- Guards one 6 mm signal cable along the underside of a steel cart, past the battery and a moving caster beam.
- Lengthwise positions run from the cart's middle. Six 14 mm plates cross the way, at −780, −470, +470, +735, +1,000 and +1,800 mm.
- The narrowest openings are 24 mm round, in the last two plates.
- Clips can be screwed to the wall alongside at −660, +640 and +850 mm only.
- The cable enters from a loop ahead of the first plate and leaves behind the last one, where there is little room before the end of the cart.
- Grit, and fumes from the battery. 120 a year.

Steel tube of 20 mm outside and 2 mm wall slips through the 24 mm openings and leaves a 16 mm bore for a 6 mm cable, with space for a plastic bush at each mouth.

The longest stretch between clips is 1,300 mm. With its cable the tube weighs about 9 N a metre and sags some 0.35 mm there. Behind the last clip 965 mm of it runs free, and its end sags more, some 1.3 mm, but the 24 mm openings leave room for that. So it needs no more clips.

It runs from −880 to +1,815 mm, 2,695 mm in all. That puts its mouth 93 mm ahead of the first plate and only 8 mm behind the last. A straight S235 tube needs nothing but two saw cuts. It's threaded through the frame before the end is closed, and painted with it.

The part in FreeCAD (millimetres):

```python
"""Conduit, standing along Z: z = 0 is its front mouth, at -880 from the cart's middle, and +z runs to the rear."""

import FreeCAD as App
import Part
from FreeCAD import Vector

CONDUIT_D = 20
CONDUIT_T = 2
CONDUIT_FROM = -880
CONDUIT_TO = 1815

d = CONDUIT_D
bore = CONDUIT_D - 2 * CONDUIT_T
length = CONDUIT_TO - CONDUIT_FROM

outer = Part.makeCylinder(d / 2, length)
hole = Part.makeCylinder(bore / 2, length + 2, Vector(0, 0, -1))

result = outer.cut(hole)
Part.show(result)
```
